Air must not pass between a 3 mm acrylic pane and the aluminium channel that holds its vertical edge. The channel is 6 mm wide and 10 mm deep, and 480 mm long at its bottom; measured from there, the pane's edge stands 2 mm away and moves up to 0.4 mm closer when hot. At each end this strip meets the horizontal edge's strip at a right angle, and the joint has to be as tight as the rest. It is fitted on the pane first, and the channel is then pushed on squarely. Service is -20 to +70 °C with occasional washing; the yearly need is 24,000.

A constant section suits extrusion. The tight corner settles the material: TPE melts, so mitred strips can be hot-plate welded into an endless frame, which vulcanised rubber would not allow.

The section is a U, 6 mm wide with 1 mm walls. Two ribs a side stand 2.2 mm apart when free, so the 3 mm pane squeezes each by 0.4 mm, about a fifth of rib and wall together. Sealing on ribs keeps the fitting force lower than gripping over the full depth.

A small cushion, 1 mm high, fills the space between the pane's edge and the U's bottom. It centres the pane and yields when heat pushes the edge outwards. The heel has 0.8 mm chamfers that lead it into the channel, and the open side stands 1 mm proud of the lips. Both ends are cut at 45 degrees from the 480 mm heel.

The part in FreeCAD (millimetres):

```python
"""Upright seal."""

import math

import FreeCAD as App
import Part
from FreeCAD import Vector

HEIGHT = 520
TUBE = 20
LIP = 10
CHANNEL = 6
SPAN_Z = HEIGHT - 2 * TUBE
PANE, PANE_ROOM = 3, 1  # thickness, and room for heat at each edge
SEAL_H = LIP + 1
SEAL_WALL, SEAL_LEAD, SEAL_RIB_W, SEAL_RIBS_AT, SEAL_SQUEEZE = 1, 0.8, 1.4, (6, 9), 0.4


def half_ellipse(centre, tip, side):
    """The half of an ellipse that bulges from its centre to its tip, as a face."""
    arc = Part.Ellipse(tip, side, centre).toShape(-math.pi / 2, math.pi / 2)
    return Part.Face(Part.Wire([arc, Part.makeLine(side, centre * 2 - side)]))


def seal_section(length):
    """A U that lines the channel and stands a little proud of it, drawn free. The pane squeezes it by a fifth at two ribs a side."""
    mouth = CHANNEL - 2 * SEAL_WALL
    start = -length / 2
    run = Vector(length, 0, 0)

    outline = [
        (SEAL_LEAD, -CHANNEL / 2),  # the heel leads it into the channel
        (SEAL_H, -CHANNEL / 2),
        (SEAL_H, -mouth / 2),
        (SEAL_WALL, -mouth / 2),
        (SEAL_WALL, mouth / 2),
        (SEAL_H, mouth / 2),
        (SEAL_H, CHANNEL / 2),
        (SEAL_LEAD, CHANNEL / 2),
        (0, CHANNEL / 2 - SEAL_LEAD),
        (0, -CHANNEL / 2 + SEAL_LEAD),
    ]
    points = [Vector(start, y, z) for y, z in outline]
    section = Part.Face(Part.makePolygon(points + points[:1])).extrude(run)
    section = section.makeFillet(0.4, [e for e in section.Edges if e.BoundBox.XLength > length / 2])

    bumps = []
    rib = (mouth - PANE) / 2 + SEAL_SQUEEZE
    for y in SEAL_RIBS_AT:
        for s in (-1, 1):
            centre = Vector(start, y, s * mouth / 2)
            bumps.append(half_ellipse(centre, centre - Vector(0, 0, s * rib), centre + Vector(0, SEAL_RIB_W / 2, 0)))
    # a cushion that centres the pane, and yields as it grows with heat
    centre = Vector(start, SEAL_WALL, 0)
    bumps.append(half_ellipse(centre, centre + Vector(0, PANE_ROOM, 0), centre + Vector(0, 0, SEAL_RIB_W / 2)))

    return section.multiFuse([bump.extrude(run) for bump in bumps]).removeSplitter()


length = SPAN_Z

# mitred at both ends, with the heel at full length
heel = length / 2 + 1
lip = length / 2 - SEAL_H - 1
mitre = Part.Face(Part.makePolygon([
    Vector(-heel, -1, -CHANNEL),
    Vector(heel, -1, -CHANNEL),
    Vector(lip, SEAL_H + 1, -CHANNEL),
    Vector(-lip, SEAL_H + 1, -CHANNEL),
    Vector(-heel, -1, -CHANNEL),
])).extrude(Vector(0, 0, 2 * CHANNEL))

seal = seal_section(length + 2).common(mitre)

result = seal
Part.show(result)
```
